Mains and the pumping line enter a cabinet low at the rear, through an opening 560 mm wide and 155 mm high between two posts and two 75 mm rails, all flush outside. Seen from behind, and measured from the middle of the opening's lower edge, the cover for it must hold a 22 mm isolator switch 150 mm to the right and an M20 cable gland 40 mm to the right, both 80 mm up. A KF25 flange, 40 mm across, comes out from inside 130 mm to the left and 75 mm up, on a plate with M5 threads on a 50 mm square; a hose may load it with 50 N, 35 mm outside. The posts have M5 threads 290 mm either side, at heights 0 and 155 mm, and water fittings start 301 mm to the right. Forty a year.

A flat plate is enough, because the frame backs it on all four sides. It is 596 x 225 mm, so it laps 18 mm onto each post and 35 mm onto each rail, and a push from outside is taken by the frame. On the right it stops 3 mm short of the water fittings.

The pumping line's flange is already welded to its pipe when it is fitted, so its hole is 42 mm, to let the 40 mm flange through from inside. Four 5.5 mm holes round it take the screws of the pipe's plate. The hose's 50 N at 35 mm makes 1.75 N m, or 1750/50 = 35 N on one pair of screws.

The isolator has a 22.5 mm hole and the gland 20.5 mm. Four more 5.5 mm holes match the posts.

The sheet is DC01, 2 mm thick, laser cut with 3 mm corners and no bends, then powder coated.

The cover carries the mains, and its coat keeps the screws from bonding it surely to the frame, so it has an earth terminal of its own. Before it is coated, an M6 x 12 stud is welded to its inner face, 90 mm to the right and 40 mm up, and masked with its seat; a 2.5 mm² earth lead then joins it to the frame.

CAD program (OpenSCAD, mm):

```openscad
// Service panel, seen from behind. y = 0 is the floor, 175 below the opening's lower edge; z points outward.

$fn = 96;

CLEAR_5 = 5.5;  // clearance hole, M5
WIDTH = 710;
POST = 75;
SIDE_Y = WIDTH / 2;
BAY_Y = SIDE_Y - POST;
SERVICE_Z = [140, 365];
SERVICE_HALF = 298;
TRAP_AT = [-180, 130];
OUTLET_Z = 250;
BOTH = [-1, 1];
THICKNESS = 2;
CORNER_R = 3;

SERVICE_HOLES = [for (i = BOTH, z = [SERVICE_Z[0] + 35, SERVICE_Z[1] - 35]) [i * (BAY_Y + 10), z]];
ISOLATOR_AT = [150, 255];
INLET_AT = [40, 255];
EARTH_AT = [90, 215];
EARTH_STUD = [[7.5, 1], [6, 12]];  // M6 weld stud: diameter and height of its flange, then of its thread
OUTLET = [-TRAP_AT[1], OUTLET_Z];
OUTLET_HOLES = [for (i = BOTH, j = BOTH) OUTLET + [i * 25, j * 25]];

module oblong(u0, u1, v0, v1, r) {
    offset(r = r) offset(delta = -r)
        translate([u0, v0]) square([u1 - u0, v1 - v0]);
}

module holes(d, places) {
    for (place = places)
        translate(place) circle(d = d);
}

// Welded to the inner face, z = 0, before coating; masked with its seat.
module earth_stud() {
    for (part = EARTH_STUD)
        translate([EARTH_AT[0], EARTH_AT[1], -part[1]])
            cylinder(d = part[0], h = part[1] + THICKNESS / 2);  // runs into the sheet, to make one solid
}

module service_panel() {
    linear_extrude(THICKNESS)
        difference() {
            oblong(-SERVICE_HALF, SERVICE_HALF, SERVICE_Z[0], SERVICE_Z[1], CORNER_R);
            holes(CLEAR_5, concat(SERVICE_HOLES, OUTLET_HOLES));
            holes(42, [OUTLET]);
            holes(22.5, [ISOLATOR_AT]);
            holes(20.5, [INLET_AT]);
        }
    earth_stud();
}

service_panel();
```
